- Guard rail along one long side of a cargo cart's deck. It keeps crates aboard, and people push and pull on it.
- Two feet stand on the deck, 717 mm apart, their axes 17 mm in from the deck's edge, which is bent to a 6 mm outside radius. An M8 screw from below pulls each foot down; its threaded plug will be made to suit the foot.
- The top must be at least 120 mm above the deck.
- Load: 300 N outward at the middle of the top.
- The end rails' feet, 25 mm across, stand beside it: 23 mm further toward the deck's end and 25 mm further inboard.
- Nothing may overhang the deck's edge. No sharp corners; used outdoors.
- 800 a year.

A rail that hands and crates slide along wants one smooth line from foot to foot, so it is a single hoop of bent tube. Mild steel S235 tube is cheap, bends cold and takes the welded plugs. It would rust outdoors, so the rail is painted after welding.

The tube is 25 mm with a 1.2 mm wall. With 300 N at the middle, the top bar sees at most 300 × 717 / 4 = 54 N m. The section modulus is 510 mm³, so that makes 106 MPa, under half of the steel's yield. Each leg brings 150 × 127 = 19 N m down to its foot.

The centreline is 127 mm up, which puts the top at 139.5 mm. Both bends have a 50 mm radius, twice the diameter. The outer face stays 4.5 mm inside the deck's edge, and about 9 mm remains to the neighbouring foot. The ends are cut square and sit flat on the deck, except for the outermost 1.5 mm of each foot, where the bend of the deck's edge falls away by up to 0.2 mm. Pushed outward, a foot so bears 11 mm from its screw's axis, and the screw holds 19 / 0.011 = 1.7 kN, which is little for an M8. The hoop weighs about 0.65 kg.

CAD program (CadQuery, mm):

```python
"""Long rail."""

import cadquery as cq

DECK_L = 795
RAIL_D, RAIL_WALL, RAIL_H, RAIL_BEND = 25, 1.2, 127, 50
LONG_RAIL_IN = 39
LONG_RAIL_SPAN = DECK_L - 2 * LONG_RAIL_IN
span = LONG_RAIL_SPAN

path = (
    cq.Workplane("XZ")
    .moveTo(-span / 2, 0)
    .lineTo(-span / 2, RAIL_H - RAIL_BEND)
    .tangentArcPoint((RAIL_BEND, RAIL_BEND))
    .lineTo(span / 2 - RAIL_BEND, RAIL_H)
    .tangentArcPoint((RAIL_BEND, -RAIL_BEND))
    .lineTo(span / 2, 0)
    .wire()
)

rail = (
    cq.Workplane("XY", origin=(-span / 2, 0, 0))
    .circle(RAIL_D / 2)
    .circle(RAIL_D / 2 - RAIL_WALL)
    .sweep(path)
)

result = rail
```
